Fitters reach a drive belt and some cable plugs through a round hand hole, 100 mm across, in the wall of a robot's elbow. This part closes that hole to at least IP40, and should keep out dust and spray too. Round the hole is a flat machined face 123 mm across, with four M4 threads evenly spaced on a 111 mm circle. The part carries no load beyond a knock or a leaning hand, and it comes off only for service. It moves with the arm and is seen from outside; 1,000 are needed each year.

Nothing stands out through the hole, so a flat disc is enough. It is laser-cut from 3 mm 5052-H32 aluminium sheet, which needs no tool, stays flat between four screws and adds little weight to a moving arm.

The disc is 122 mm across, just inside the machined face, and overlaps the hole by 11 mm all round. That band takes a bead of liquid sealant. The four 4.5 mm holes lie in the middle of it, with about 3 mm of metal between each hole and either edge of the band.

Tumbling takes off the sharp cut edge, since a hand holds the cover at every service. Powder coating then matches it to the painted elbow.

The model, in build123d:

```python
"""Belt cover."""

import math
from build123d import *

CLEAR = {3: 3.4, 4: 4.5, 5: 5.5, 6: 6.6, 8: 9, 10: 11, 12: 13.5}
LID_THICK = 3
BELT_COVER_D = 122
BELT_COVER_CIRCLE = 111


def polar(r, angle):
    return r * math.cos(math.radians(angle)), r * math.sin(math.radians(angle))


def ring(d, count, start=0, about=(0, 0)):
    return [(about[0] + polar(d / 2, start + 360 * k / count)[0], about[1] + polar(d / 2, start + 360 * k / count)[1]) for k in range(count)]


def disc(r, at=(0, 0)):
    return Pos(*at) * Face(Wire.make_circle(r))


def machine(cuts):
    """Takes each feature, in its turn, out of the part that is being built."""
    for cut in cuts:
        add(cut.cutters(), mode=Mode.SUBTRACT)


def sheet(face, thick, holes, cuts=()):
    """A flat piece on z = 0, less its holes."""
    with BuildPart() as part:
        with BuildSketch():
            add(face)
            add(holes, mode=Mode.SUBTRACT)
        extrude(amount=thick)
        machine(cuts)
    return part.part


def clearance(size, spots):
    return [disc(CLEAR[size] / 2, spot) for spot in spots]


def belt_cover_flat():
    return disc(BELT_COVER_D / 2), LID_THICK, clearance(4, ring(BELT_COVER_CIRCLE, 4, 45))


result = sheet(*belt_cover_flat())
```
